A scale's display turns and tilts on top of a tube, and this part joins the two. Datum: the tilt axis (x) where it crosses the tube's axis (z, up), in mm.
- Tube: 35 outside, its end at z -24. The part swivels on it by hand, and locks with an M4 x 16 screw and nut.
- Tilt head: 30 wide between x -15 and 15, radius 19. It needs 2.5 of side play, and comes to rest on a face at z -20.
- A toothed disc, 30 across, is glued on at x 17.5, with four 3 mm pegs on a 10 mm radius.
- An M6 bolt runs along x, with a 29 mm knob moulded on its left end. The knob's 12.5 mm stem enters from the left and presses on the tilt head; the bolt's nut is held from x 22.
- An 18.4 mm plug must pass upward with the hinge assembled.
- Loads: 830 N clamping, 11 Nm about x.
- 20,000 a year.

The shape is a cap with a fork on it, moulded in ABS. The cap's 4 mm roof rests on the tube's end, so the clamp only has to stop rotation and rocking. Eight ribs inside a 3 mm wall are bored to 35.1 mm. They grip the tube over about 43 mm without a thick wall that would sink. A slit at the rear, with an ear on each side, lets the M4 screw close it.

Two cheeks, 4.5 mm thick, stand 35 mm apart and leave the head its play. The left one has a 12.7 mm hole for the stem. The right one has the peg holes and, outside, a boss with a hexagonal pocket, so the nut needs no spanner.

The roof's slot is 20.5 mm wide and runs back behind the bolt, which is how the plug gets past. The mould opens along x; one core forms the bore from below, another the fork from above.

The part in CadQuery (millimetres):

```python
"""Collar."""

import math
import cadquery as cq

COLUMN_D = 35
COLLAR_D, COLLAR_LOW, ROOF_Z, ROOF_T, COLLAR_WALL, SLIT = 46.5, -69, -20, 4, 3, 2.5
CHEEK_IN, CHEEK_OUT, CHEEK_R, CABLE_HOLE, CABLE_SLOT = 17.5, 22, 18, 20, 9  # the hole passes the plug
EAR_X, EAR_Y, EAR_TOP, PINCH_Y, PINCH_Z = 5.5, -36, -46, -29.5, -58
BOLT_HOLE = 6.6
KNOB_D = 29
STEM_D = 12.5
NUT_BOSS_H = 7
DISC_PEG_D = 3
DISC_PEG_R = 10
DISC_PEGS = 4
NUTS = {4: (7, 3.2), 6: (10, 5.2), 8: (13, 6.8), 12: (18, 6), 16: (18, 2)}  # across flats, height


def slope(degrees):
    return math.tan(math.radians(degrees))


def posts(points, z, d, h, draft):
    """Round bosses or core pins of diameter d at level z, which taper over the height h (downward if negative)."""
    r = d / 2 - abs(h) * slope(draft)
    post = (
        cq.Workplane("XZ")
        .polyline([(0, z), (d / 2, z), (r, z + h), (0, z + h)])
        .close()
        .revolve(360, (0, 0, 0), (0, 1, 0))
        .val()
    )
    return cq.Workplane("XY").pushPoints(points).eachpoint(lambda loc: post.moved(loc))


def holes(points, z, d, depth):
    """Plain holes from level z downward (upward if the depth is negative)."""
    return posts(points, z, d, -depth, 0)


def slab(w, l, r, z, h, draft=0, at=(0, 0)):
    """A rounded rectangle at level z, drawn over the height h."""
    outline = cq.Sketch().rect(w, l)
    if r:
        outline = outline.vertices().fillet(r).reset()
    return cq.Workplane("XY", origin=(*at, z)).placeSketch(outline).extrude(h, taper=draft)


def across(body, x=0):
    """The body placed at x, with its own z along x."""
    place = cq.Plane.named("YZ", (x, 0, 0)).location
    return body.newObject([shape.moved(place) for shape in body.vals()])


def collar_bore():
    """The bore with its eight ribs, which grip the column, and the slit."""
    high = ROOF_Z - ROOF_T - COLLAR_LOW
    narrowing = 2 * high * slope(0.6)
    rib = (
        cq.Workplane("XY", origin=(0, 0, COLLAR_LOW + high))
        .rect(8, 3.2)
        .workplane(offset=-high)
        .rect(8 - narrowing, 3.2 - narrowing)
        .loft(ruled=True)
        .val()
    )
    ribs = (
        cq.Workplane("XY")
        .polarArray(COLUMN_D / 2 + 3, 22.5, 360, 8)
        .eachpoint(lambda loc: rib.moved(loc))
    )
    return (
        posts([(0, 0)], COLLAR_LOW, COLLAR_D - 2 * COLLAR_WALL, high, 0.6)
        .cut(ribs)
        .union(holes([(0, 0)], COLLAR_LOW, COLUMN_D + 0.1, -high))
        .union(posts([(0, 0)], COLLAR_LOW, COLUMN_D + 2, 2, 30))
        .union(slab(SLIT + 0.4, -EAR_Y, 0, COLLAR_LOW, high, 0.6, at=(0, EAR_Y / 2 - 10)))
    )


def collar_side():
    """Half of the roof, a cheek and an ear, drawn along z from the parting; y is the collar's height."""
    r, under = COLLAR_D / 2 + 0.4, ROOF_Z - ROOF_T - 0.5
    low, top = [slab(-EAR_Y, 2.6, 0, 0, r, 1, at=(EAR_Y / 2, y)) for y in (COLLAR_LOW + 1.5, EAR_TOP - 1.5)]
    trim = (  # trims the two gussets
        cq.Workplane("XZ")
        .polyline([(EAR_Y + 1, 0), (-15, 0), (-15, 17), (EAR_Y + 1, EAR_X - 1)])
        .close()
        .extrude(-COLLAR_LOW)
    )
    ear = slab(-EAR_Y - 10, EAR_TOP - COLLAR_LOW, 1, 0, EAR_X, 1, at=(EAR_Y / 2 - 5, (EAR_TOP + COLLAR_LOW) / 2))
    roof = (
        cq.Workplane("XY")
        .polyline([
            (-r, under), (r, under), (r, ROOF_Z - 2.5),
            (CHEEK_R + 1, ROOF_Z), (-CHEEK_R - 1, ROOF_Z), (-r, ROOF_Z - 2.5),
        ])
        .close()
        .extrude(CHEEK_OUT, taper=0.6)
    )
    cheek = (
        cq.Workplane("XY", origin=(0, 0, CHEEK_IN))
        .moveTo(-CHEEK_R, ROOF_Z - 2)
        .lineTo(CHEEK_R, ROOF_Z - 2)
        .lineTo(CHEEK_R, 0)
        .threePointArc((0, CHEEK_R), (-CHEEK_R, 0))
        .close()
        .extrude(CHEEK_OUT - CHEEK_IN, taper=2)
    )
    return (
        low.union(top)
        .intersect(trim)
        .union(ear)
        .union(roof)
        .union(cheek)
        .cut(posts([(PINCH_Y, PINCH_Z)], EAR_X, 4.7, -EAR_X, 1))
    )


def hexagon(flats):
    """The corners of a hexagon, the first on +x."""
    r = flats / 2 / math.cos(math.pi / 6)
    return [(r * math.cos(math.pi * i / 3), r * math.sin(math.pi * i / 3)) for i in range(6)]


def nut_boss():
    flats = NUTS[6][0] + 0.4
    nut = (
        cq.Workplane("XY", origin=(0, 0, NUT_BOSS_H))
        .polyline(hexagon(flats))
        .close()
        .workplane(offset=-NUT_BOSS_H)
        .polyline(hexagon(flats - 2 * NUT_BOSS_H * slope(0.6)))
        .close()
        .loft(ruled=True)
    )
    return (
        posts([(0, 0)], 0, KNOB_D, NUT_BOSS_H, 1)
        .edges(">Z")
        .fillet(1)
        .cut(posts([(0, 0)], NUT_BOSS_H, KNOB_D - 5, -NUT_BOSS_H, 1))
        .union(posts([(0, 0)], 0, 16, NUT_BOSS_H - 1, 1))
        .cut(nut)
    )


PEGS = [
    (DISC_PEG_R * math.cos(2 * math.pi * i / DISC_PEGS), DISC_PEG_R * math.sin(2 * math.pi * i / DISC_PEGS))
    for i in range(DISC_PEGS)
]


def cable_slot(d, z, h, draft=0):
    end_d = d - 2 * abs(h) * slope(draft)
    return (
        cq.Workplane("XY", origin=(0, -CABLE_SLOT / 2, z))
        .slot2D(CABLE_SLOT + d, d, 90)
        .workplane(offset=h)
        .slot2D(CABLE_SLOT + end_d, end_d, 90)
        .loft(ruled=True)
    )


collar = (
    across(collar_side())
    .mirror("YZ", union=True)
    .union(posts([(0, 0)], COLLAR_LOW, COLLAR_D, ROOF_Z - 3 - COLLAR_LOW, 0.3))
    .union(across(nut_boss(), CHEEK_OUT))
    .cut(collar_bore())
    .cut(cable_slot(CABLE_HOLE + 0.5, ROOF_Z, -ROOF_T, 3))
)
for side, points, d in ((-1, [(0, 0)], STEM_D + 0.2), (1, [(0, 0)], BOLT_HOLE), (1, PEGS, DISC_PEG_D + 0.6)):  # the knob's stem passes the left cheek; glue fills the pegs' play
    collar = collar.cut(across(posts(points, side * CHEEK_OUT, d, side * (CHEEK_IN - CHEEK_OUT), 1)))

result = collar
```
